Left half of a tilting elbow that leads 40 mm balls from a fixed pipe below into a throwing head. A mirrored half closes it at x = 0.

Datum: tilt axis; x outward, y rearward, z up.
- Pipe: 43 mm square inside, top at z = -34. Two springy guides, 14 mm wide, rise from it to z = 29 at y = ±21.5. The elbow tilts 20° down to 40° up.
- Exit: forward at y = -44, z = 73, into the 43 mm round bore of a flange. The flange bolts on there with two M3 at x = 28.2, z = 73 ± 10.3.
- Bearing, 22 x 7 mm: on the axis, outer face at x = 54.
- Worm wheel, 27.5 mm bore: against x = 37, three screws at 19 mm radius, at 40°, 160° and 280° from +y toward +z.
- Other half (y, z): screws at (21.5, 62), (-18.5, 97.5), (-39, 30); 3 mm dowels at (-40, 41), (16.5, 73).
- Hood: screws at (27.5, 42), (4.5, 84.5), seat at x = 25. Its side wall's inner face is at x = 33, with a 48 mm hole round the axis.

The wheel passes 4 N m; the head weighs 1.1 kg. 4,000 a year.

A closed elbow cannot release its core; a half can. Hence the split on the middle plane, and an injection moulding in PA6-GF30, stiff enough to carry the head.

The way is 43 mm wide with 3 mm walls. Its mouth, 14 mm above the axis, must take in the pipe's two guides at every tilt, so it is 54 mm long from front to rear and leans by 10°, the middle of -20° to +40°. A generous radius of 62 mm on the outside of the bend turns the balls forward.

A 27 mm trunnion stands out to x = 54 and passes through the worm wheel's bore. Its bearing seat is bored after moulding to 21.92 mm, a light press fit. Three bosses bring the wheel to x = 37. At 4 N m each of their screws takes 4 / (3 x 0.019) = 70 N.

Three ears have clearance holes for the screws into the other half, and two have pilot holes for the hood's. The dowel holes are blind, so that the pins stay trapped between the halves. At the exit a 3 mm face takes the flange's screws.

The part in build123d (millimetres):

```python
"""Left carrier. Drawn with x outward, then mirrored at the end: the finished part lies at negative x."""

import functools
import math
from build123d import *

BORE = 43
HEAD_UP = 73
THICK = 3
DRAFT = 1
FINE = 0.6
BOSS = 6.4
PILOT = 2.3
CLEAR = 3.2
PRESS = 0.08  # interference of a press fit in a moulding
BOLT_R = 30
BOLT_ANGLE = 20
WORM_X = -42
WHEEL_FACE = 10
DOWEL = 3
TRUNNION_D = 27
TRUNNION_X = 54
WHEEL_SCREWS = [(19, a) for a in (40, 160, 280)]
TILT_BEARING, TRUNNION_BORE = (8, 22, 7), 18.5  # 608
LEAN, MOUTH, MOUTH_HALF, ELBOW_OUTER, ELBOW_INNER, CARRIER_FRONT, KNUCKLE_D = 10, 14, 27, 62, 8, -44, 46
CARRIER_SCREWS, HOOD_SCREWS, HOOD_SEAT = [(21.5, 62), (-18.5, 97.5), (-39, 30)], [(27.5, 42), (4.5, 84.5)], 25
HOOD_HALF = 35.5
CARRIER_DOWELS = [(-40, 41), (16.5, 73)]
AXES = {"X": Vector(1, 0, 0), "Y": Vector(0, 1, 0), "Z": Vector(0, 0, 1)}
CUT = Mode.SUBTRACT


def tan(angle):
    return math.tan(math.radians(angle))


def polar(r, angle):
    return r * math.cos(math.radians(angle)), r * math.sin(math.radians(angle))


def round_about(spots):
    return [polar(*spot) for spot in spots]


def across(axis, level):
    """The sketch plane square to an axis: its coordinates are x, y for Z; y, z for X; x, z for Y."""
    return {"X": Plane.YZ.offset(level), "Y": Plane.XZ.offset(-level), "Z": Plane.XY.offset(level)}[axis]


def seat(at, level, way="+Z"):
    """The place of a part that stands at a level, with its z along way."""
    return Location(Plane(across(way[1], level).from_local_coords(at), x_dir=AXES["Y" if way[1] == "X" else "X"], z_dir=AXES[way[1]] * int(way[0] + "1")))


def outline(corners):
    """A polygon; a corner's third number is its radius."""
    with BuildSketch() as sketch:
        with BuildLine():
            Polyline(*[c[:2] for c in corners], close=True)
        make_face()
        for corner in corners:
            if len(corner) > 2 and corner[2] > 0:
                fillet(sketch.vertices().sort_by_distance((*corner[:2], 0))[0], corner[2])
    return sketch.face()


def oblong(u0, u1, v0, v1, r=0):
    return outline([(u0, v0, r), (u1, v0, r), (u1, v1, r), (u0, v1, r)])


def prism(face, start, end, axis="Z", draft=0):
    """The face drawn from start to end along an axis; it narrows on the way by the draft, or widens if that is negative."""
    way = AXES[axis] * (end - start)
    solid = Solid.extrude(across(axis, start) * face, way)
    if not draft:
        return solid
    sides = [f for f in solid.faces() if abs(f.normal_at().dot(AXES[axis])) < 0.5]
    return solid.draft(sides, Plane(AXES[axis] * start, z_dir=way), draft)


def block(x0, x1, y0, y1, z0, z1):
    return Solid.make_box(x1 - x0, y1 - y0, z1 - z0, Plane((x0, y0, z0)))


def peg(at, d, root, tip, axis="Z", draft=0):
    """A pin of diameter d at its tip, thicker by the draft toward its root."""
    on = Plane(across(axis, root).from_local_coords(at), z_dir=AXES[axis] * (tip - root))
    length = abs(tip - root)
    return Solid.make_cone(d / 2 + length * tan(draft), d / 2, length, on) if draft else Solid.make_cylinder(d / 2, length, on)


def pegs(spots, d, root, tip, axis="Z", draft=0):
    return [peg(at, d, root, tip, axis, draft) for at in spots]


def bosses(spots, root, tip, axis="Z", d=BOSS):
    add(pegs(spots, d, root, tip, axis, FINE))


def holes(spots, d, start, end, axis="Z", draft=0):
    add(pegs(spots, d, start, end, axis, draft), mode=CUT)


def pilots(spots, mouth, floor, axis="Z", d=PILOT):
    """Cored holes for tapping screws, narrowing from their mouth by the draft."""
    holes(spots, d + 0.05 - 2 * abs(floor - mouth) * tan(FINE), mouth, floor, axis, FINE)


def turned(corners, arc=360):
    """A profile of (r, z) corners turned about Z."""
    return Solid.revolve(Plane.XZ * outline(corners), arc, Axis.Z)


def flange_bolts(turn=0):
    return round_about((BOLT_R, turn + a) for a in (BOLT_ANGLE, -BOLT_ANGLE, 180 + BOLT_ANGLE, 180 - BOLT_ANGLE))


def clamp_ears(ears, height, hole, blind=0):
    """The ears by which two halves are screwed together, standing on x = 0."""
    for y, z, way in ears:
        bosses([(y, z)], 0, height, "X")
        add(prism(Pos(y, z) * Rot(0, 0, way) * oblong(0, 5.5, -1.4, 1.4), 0, height, "X", FINE))
    if hole == PILOT and height > 12:
        pilots([ear[:2] for ear in ears], height, 0, "X")
    else:
        holes([ear[:2] for ear in ears], hole, 0, height - blind, "X")


def carrier_way(wall=0):
    """The balls' way from the knuckle round the elbow, or with wall its outside."""
    half, start = MOUTH_HALF + wall, MOUTH if wall else -30
    mouth = lambda n: tuple(Vector(n, start).rotate(Axis.Z, LEAN))[:2]
    corner = lambda n, z: (n / math.cos(math.radians(LEAN)) - z * tan(LEAN), z)
    top, low = HEAD_UP + BORE / 2 + wall, HEAD_UP - BORE / 2 - wall
    way = outline([mouth(-half), mouth(half), (*corner(half, top), ELBOW_OUTER + wall), (CARRIER_FRONT - 5, top), (CARRIER_FRONT - 5, low), (*corner(-half, low), ELBOW_INNER - wall)])
    return prism(way, BORE / 2 + wall, 0, "X", -FINE)


def carrier_ears(spots):
    """Each with the way to the elbow's wall."""
    return [(y, z, 0 if y < -30 else math.degrees(math.atan2(32 - z, -42 - y))) for y, z in spots]


def carrier_bolts():
    return [(x, HEAD_UP + z) for x, z in flange_bolts() if x > 0]


def carrier_half(ear, hole, dowel):
    side, r, wide = BORE / 2 + THICK, (TILT_BEARING[1] - PRESS) / 2, TILT_BEARING[2]
    with BuildPart() as half:
        add(carrier_way(THICK))
        add(prism(oblong(CARRIER_FRONT - 5, CARRIER_FRONT + THICK + 0.05, HEAD_UP - 17, HEAD_UP + 17), side - 1, HOOD_HALF - THICK, "X", FINE))
        clamp_ears(carrier_ears(CARRIER_SCREWS), ear, hole)
        clamp_ears(carrier_ears(HOOD_SCREWS), HOOD_SEAT, PILOT)
        clamp_ears(carrier_ears(CARRIER_DOWELS), 7, dowel, 1.8)  # blind, so that the dowels are trapped
        add(carrier_way(), mode=CUT)
        add(peg((0, 0), KNUCKLE_D, BORE / 2, side, "X"))
        bosses([(0, 0)], side, TRUNNION_X, "X", TRUNNION_D)
        holes([(0, 0)], TRUNNION_BORE, TRUNNION_X, side, "X", DRAFT)
        add(seat((0, 0), TRUNNION_X, "+X") * turned([(0, 0), (r + 0.5, 0), (r, -0.5), (r, -wide), (0, -wide)]), mode=CUT)
        add(block(-1, 60, -80, CARRIER_FRONT, 0, 150), mode=CUT)
        holes(carrier_bolts(), 3.4, CARRIER_FRONT, CARRIER_FRONT + 4, "Y")
    return half.part


@functools.cache
def make_left_carrier():  # it carries the worm wheel
    top = -WORM_X - WHEEL_FACE / 2
    with BuildPart() as carrier:
        add(carrier_half(THICK, CLEAR, DOWEL + 0.04))
        bosses(round_about(WHEEL_SCREWS), BORE / 2 + THICK, top, "X")
        pilots(round_about(WHEEL_SCREWS), top, BORE / 2 + THICK, "X")
        mirror(about=Plane.YZ, mode=Mode.REPLACE)
    return carrier.part


result = make_left_carrier()
```
